The 400 V coils of an oil-filled transformer are wound from foil. This part collects the current at the foil's inner end and takes it up and out to a connecting bar.

Heights are from the coil's lower end, distances from the limb's axis.

- The foil stands from 17 to 497 mm. The part lies under its first turn, on a flat 123 mm out and 106 mm wide. The turns have only 0.25 mm of paper between them.
- The connecting bar's flat underside is 573 mm up. It has two 13.5 mm holes, 225 and 265 mm out.
- On the way it passes an opening in the end ring, 514 to 544 mm up, which reaches 38 mm to one side, 105 mm to the other and at least 141 mm out.
- A steel clamp crosses above, 119 to 194 mm out, with its underside at 592 mm.
- Current: 1,667 A steady, 23.7 kA for 2 s in a short circuit.
- Oil at up to 100 °C.
- Quantity: 400 a year.

One bent bar does the whole job, with no joint between foil and connecting bar. I use ETP copper, 60 x 10 mm. With its rounded edges it has 592 mm², so it carries 1,667 / 592 = 2.8 A/mm². The short circuit gives 40 A/mm², which warms it by only about 20 K in 2 s.

The upright starts level with the foil's lower edge and runs along its whole height, so the foil can be welded to it all the way. The edges have a 3 mm radius, because the first turn is drawn over them and sharp corners would cut its thin paper.

At 60 mm wide the bar passes the ring's opening with 8 mm to spare on the narrow side. It bends outward flatwise, at an inside radius of 12 mm, and its top face comes to 573 mm, right under the connecting bar and 19 mm below the clamp. Two 13.5 mm holes take M12 bolts, and the end is 20 mm beyond the outer one.

The part in FreeCAD (millimetres):

```python
"""Short LV lead."""

import FreeCAD as App
import Part
from FreeCAD import Vector
from math import cos, radians, sqrt

BOTH = (-1, 1)
BASE_H = 95
FLOOR_T = 15
FLOOR_Z = BASE_H + FLOOR_T
CORE_X = -80
WINDOW_H = 580
PACKETS = ((240, 83), (220, 126), (200, 156), (175, 184), (140, 211), (100, 232))  # sheet width, stack depth
BAND_T = 1
YOKE_H, CORE_DEPTH = PACKETS[0][0], PACKETS[-1][1]
FOOT_T = 20
FOOT_PAD_T = 5
LOW_YOKE_Z = FLOOR_Z + FOOT_T + FOOT_PAD_T + YOKE_H / 2
LIMB_L = WINDOW_H + YOKE_H
CORE_Z = LOW_YOKE_Z + LIMB_L / 2
LV_FOIL = (480, 1)
DISCS, DISC_H, DISC_GAP, TAP_BREAK, END_GAP = 14, 13.5, 3, 10, 24  # discs in each half of an HV coil; the taps lie at the break between the halves
DISC_PITCH = DISC_H + DISC_GAP
HALF_H = DISCS * DISC_PITCH - DISC_GAP
COIL_H = 2 * (END_GAP + HALF_H) + TAP_BREAK  # each coil is dried, pressed and packed to this height before it goes on its limb
COIL_Z = CORE_Z - COIL_H / 2
EDGE_H = (COIL_H - LV_FOIL[0]) / 2
TUBE_T = 3
COIL_PLAY = 3
CORE_FLAT = CORE_DEPTH / 2 + BAND_T + COIL_PLAY
START_R = CORE_FLAT + TUBE_T
BAR_T = 10
LEAD_W = 60
LEAD_BEND_R = 12
LEAD_EDGE_R = 3
BAR_Z = 981
BAR_HOLE = 13.5
BAR_PITCH = 40
LV_X = 165
SHORT_REACH = LV_X - CORE_X


def lead_holes(reach, angle):
    """Distances from the limb of the two bolts in a lead that runs out at an angle to its delta bar."""
    return [reach / cos(radians(angle)) + s * BAR_PITCH / 2 for s in BOTH]


r = START_R
bolts = lead_holes(SHORT_REACH, 0)

top = BAR_Z - COIL_Z
end = bolts[-1] + BAR_PITCH / 2
outer_r = LEAD_BEND_R + BAR_T
bend_x, bend_z = r + outer_r, top - outer_r  # centre of the bend


def point(x, z):
    """Point on the side of the lead at -y."""
    return Vector(x, -LEAD_W / 2, z)


def bend_middle(radius):
    """Point halfway round the bend."""
    return point(bend_x - radius / sqrt(2), bend_z + radius / sqrt(2))


outline = Part.Wire([
    Part.LineSegment(point(r, EDGE_H), point(r, bend_z)).toShape(),
    Part.Arc(point(r, bend_z), bend_middle(outer_r), point(bend_x, top)).toShape(),
    Part.LineSegment(point(bend_x, top), point(end, top)).toShape(),
    Part.LineSegment(point(end, top), point(end, top - BAR_T)).toShape(),
    Part.LineSegment(point(end, top - BAR_T), point(bend_x, top - BAR_T)).toShape(),
    Part.Arc(point(bend_x, top - BAR_T), bend_middle(LEAD_BEND_R), point(r + BAR_T, bend_z)).toShape(),
    Part.LineSegment(point(r + BAR_T, bend_z), point(r + BAR_T, EDGE_H)).toShape(),
    Part.LineSegment(point(r + BAR_T, EDGE_H), point(r, EDGE_H)).toShape(),
])
lead = Part.Face(outline).extrude(Vector(0, LEAD_W, 0))

# round the long edges, not those of the two ends
long_edges = [
    e for e in lead.Edges
    if abs(abs(e.CenterOfMass.y) - LEAD_W / 2) < 1e-4
    and e.CenterOfMass.z > EDGE_H + 1e-4
    and e.CenterOfMass.x < end - 1e-4
]
lead = lead.makeFillet(LEAD_EDGE_R, long_edges)

holes = [Part.makeCylinder(BAR_HOLE / 2, BAR_T, Vector(bolt, 0, top - BAR_T)) for bolt in bolts]
result = lead.cut(holes)
Part.show(result)
```
